- Shell between the fourth joint of a robot arm and its wrist, 82 mm from face to face.
- Datum: the wide end's face and the arm's axis. Angles run round that axis.
- Wide end: a joint flange in a housing about 100 mm across. It has a spigot 38 mm wide and 3 high, three M5 threads on a 56 mm circle at 30, 150 and 270 degrees, and a 6 mm dowel at 90, standing 6 mm out. The joint behind blocks every way to these screws except from the narrow end.
- Narrow end: the wrist's shell, 79 mm across, with a 38.3 mm recess. Three M4 screws on a 56 mm circle at 60, 180 and 300 degrees come from its side, and it has a slot for a 4 mm dowel at 0. It covers the whole face.
- Three leads pass through the middle, with a loop of slack.
- Load: 8 N m bending and up to 50 N m of torque at the wide end.
- Dust and showers; one a year.

For a single shell a year I sinter PA12. It is hollow, with a 4 mm skin that tapers from 101 to 79 mm, so it runs smoothly into both neighbours and leaves room for the loop of leads.

The wide end's screws can only be reached from the front. Holes in the skin would let dust in, so three straight tubes run the full length, and screws, limiters and driver go down them. The wrist's shell then covers their mouths. They stand 30 degrees from the wrist's own screws, which leaves 5 mm of nylon between a tube and an insert's head.

At the wide end brass limiters carry the preload, since nylon would creep. At 4 kN a screw, friction holds 3 x 4,000 x 0.15 x 0.028 = 50 N m, just the peak, and the dowel backs it up in a radial slot that forgives print scatter. The narrow end has a 38 mm spigot and seats for headed brass inserts in an 11 mm thick face.

CAD program (build123d, mm):

```python
"""Forearm. z runs along the arm, from the fourth joint's flange. Limiters, screws and driver go straight down three tubes,
whose mouths the wrist's link covers"""

import math
from types import SimpleNamespace
from build123d import *

LIMITER_BODY, LIMITER_HEAD, LIMITER_RIM, LIMITER_WALL = {4: 7, 5: 8.5, 6: 10}, {4: 8.5, 5: 11, 6: 12}, 1, 2.25
INSERT_LENGTH = 8
FOREARM = 297
WRIST = 127
MODULE = 56
FACE_WALL = 8
SPIGOT_WALL = 11
LINK_SCREWS = (60, 180, 300)
SPIGOT = 3
TOOL_HEIGHT = 6
LARGE = SimpleNamespace(
    name="Large", skin=50.5, wall=4, socket=94, collar=8, dome=44, housing=49.5, ring=51.5, band=16, step=47.5, pocket=45.5,
    tie=41, race=37.25, rim_screw=33.25, cup=29, pilot=29, link=37.5, screw_d=5, screw_length=14, dowel_d=6, lead=35,
    stator=30, stack=10, winding=4.5, gap=21.5, rotor=16.5, feet=22, brake=26, disc=18.5, rim_dowels=tuple(range(15, 360, 60)),
    ratio=70, motor_torque=0.5, brake_torque=0.6, rated=25, peak=50, mouth=((34, 15), (61, 19), 9),
    ear=[(8, 34, 70), (19, 45, 81), (30, 50, 86), (42, 49, 86), (52, 44, 80), (59, 36, 70), (63, 25, 55), (65, 10, 32)])
SMALL = SimpleNamespace(
    name="Small", skin=39.5, wall=2.5, socket=WRIST - MODULE - TOOL_HEIGHT, collar=5, dome=34, housing=38.5, ring=40, band=11, step=37, pocket=35,
    tie=31, race=27.25, rim_screw=23.5, cup=18.5, pilot=19, link=28, screw_d=4, screw_length=12, dowel_d=4, lead=25,
    stator=20, stack=8, winding=3.6, gap=12.75, rotor=8.5, feet=14.5, brake=17, disc=12, rim_dowels=(105, 285),
    ratio=50, motor_torque=0.1, brake_torque=0.12, rated=3.5, peak=9, mouth=((34, 12), (39, 14.5), 7),
    ear=[(10, 26, 48), (19, 34, 55), (30, 38.5, 59), (38, 38, 59), (45, 35, 55), (51, 29, 47), (54.5, 20, 36), (56, 8, 20)])
NARROW = SimpleNamespace(**{**vars(LARGE), "pilot": SMALL.pilot, "link": SMALL.link})
CONE_LENGTH = FOREARM - LARGE.socket - MODULE - SMALL.socket
CONE_TAPER = [(LARGE.skin, 0), (50.3, 16), (47, 38), (41.5, 62), (SMALL.skin, CONE_LENGTH)]
Z = Vector(0, 0, 1)
UP, DOWN = (Align.CENTER, Align.CENTER, Align.MIN), (Align.CENTER, Align.CENTER, Align.MAX)


def at(point=(0, 0, 0), out=Z, x=None):
    """A place whose z points out of a face."""
    return Location(Plane(origin=point, x_dir=x, z_dir=out))


def polar(r, angle):
    return r * math.cos(math.radians(angle)), r * math.sin(math.radians(angle))


def around(r, angles, z=0, out=Z):
    return [at((*polar(r, a), z), out) for a in angles]


def bore(places, d, depth):
    with Locations(*places):
        Cylinder(d / 2, depth, align=DOWN, mode=Mode.SUBTRACT)


def boss(places, d, height):
    with Locations(*places):
        Cylinder(d / 2, height, align=UP)


def countersink(places, d, head):
    with Locations(*places):
        Cone(d / 2, head / 2, (head - d) / 2, align=DOWN, mode=Mode.SUBTRACT)


def broken(points):
    """A profile whose corners (r, z, chamfer) are chamfered."""
    out = []
    for k, (r, z, *size) in enumerate(points):
        for near in (points[k - 1], points[(k + 1) % len(points)]) if size else ():
            share = size[0] / math.dist((r, z), near[:2])
            out.append((r + (near[0] - r) * share, z + (near[1] - z) * share))
        out += [] if size else [(r, z)]
    return out


def section(points, curve=()):
    """Half a section about z: straight through points, then back along a smooth curve."""
    with BuildSketch(Plane.XZ) as half:
        if curve:
            with BuildLine():
                Polyline(curve[-1], *points, curve[0])
                Spline(*curve)
            make_face()
        else:
            Polygon(*broken(points), align=None)
    return half.sketch


def ring(inner, outer, low, high, edge=0):
    size = (edge,) if edge else ()
    return [(inner, low, *size), (outer, low, *size), (outer, high, *size), (inner, high, *size)]


def headed_insert_size(d):
    """Body and head."""
    return d + 2, LIMITER_BODY[d] + 0.5


def screw_seat(j):
    """From a face to the head of its link screw: the limiter's length."""
    return j.screw_length - 6


DOWEL_DEPTH = 6
DOWEL_LENGTH = 12
LINK_DOWEL_FLOAT = 0.6


def face_bosses(j, face, length):
    for place in around(j.link, LINK_SCREWS):
        with Locations(face * place):
            Cylinder(LIMITER_HEAD[j.screw_d] / 2 + LIMITER_WALL, length, align=UP, mode=Mode.SUBTRACT)


def face_holes(j, face, depth, length):
    """Pilot, dowel slot and counterbored limiter holes of a face that takes a module."""
    into, fit = face * Rot(180, 0, 0), j.dowel_d + 0.1
    bore([into], 2 * j.pilot + 0.3, depth)
    countersink([into], 2 * j.pilot + 0.3, 2 * j.pilot + 1.5)
    with BuildSketch(into * Pos(j.link, 0)) as slot:
        SlotOverall(fit + LINK_DOWEL_FLOAT, fit)
    extrude(slot.sketch, -max(depth, DOWEL_LENGTH - DOWEL_DEPTH + 0.5), mode=Mode.SUBTRACT)
    bore([into * p for p in around(j.link, LINK_SCREWS)], LIMITER_BODY[j.screw_d], screw_seat(j))
    bore([into * p for p in around(j.link, LINK_SCREWS, LIMITER_RIM - screw_seat(j))], LIMITER_HEAD[j.screw_d] + 0.4, length)


def collar_line(radius, z):
    revolve(section(ring(radius - 0.5, radius + 1, z - 0.5, z + 0.5)), Axis.Z, mode=Mode.SUBTRACT)


def spigot_face(j, face):
    """Spigot, dowel hole and insert holes of a face that stands in for a module."""
    boss([face], 2 * j.pilot, SPIGOT)
    bore([face * Pos(0, 0, SPIGOT)], 2 * j.pilot - 8, SPIGOT + SPIGOT_WALL + 1)
    bore([face * p for p in around(j.link, [0])], j.dowel_d + 0.1, DOWEL_DEPTH)
    for d, depth in zip(headed_insert_size(j.screw_d), (INSERT_LENGTH + 1, LIMITER_RIM)):
        bore([face * p for p in around(j.link, LINK_SCREWS)], d, depth)


CONE_FOOT, CONE_TOP = Rot(0, 0, 90), Pos(0, 0, CONE_LENGTH)

inside = [(r - LARGE.wall, min(max(z, FACE_WALL), CONE_LENGTH - SPIGOT_WALL)) for r, z in CONE_TAPER]
with BuildPart() as room:
    revolve(section([(0, inside[-1][1]), (0, FACE_WALL)], inside), Axis.Z)
    face_bosses(NARROW, CONE_FOOT, CONE_LENGTH)
with BuildPart() as cone:
    revolve(section([(0, CONE_LENGTH), (0, 0)], CONE_TAPER), Axis.Z)
    add(room.part, mode=Mode.SUBTRACT)
    face_holes(NARROW, CONE_FOOT, FACE_WALL + 0.5, CONE_LENGTH)
    collar_line(LARGE.skin, LARGE.collar)
    collar_line(SMALL.skin + 0.3, CONE_LENGTH - SMALL.collar + 1)
    spigot_face(SMALL, CONE_TOP)

result = cone.part
```
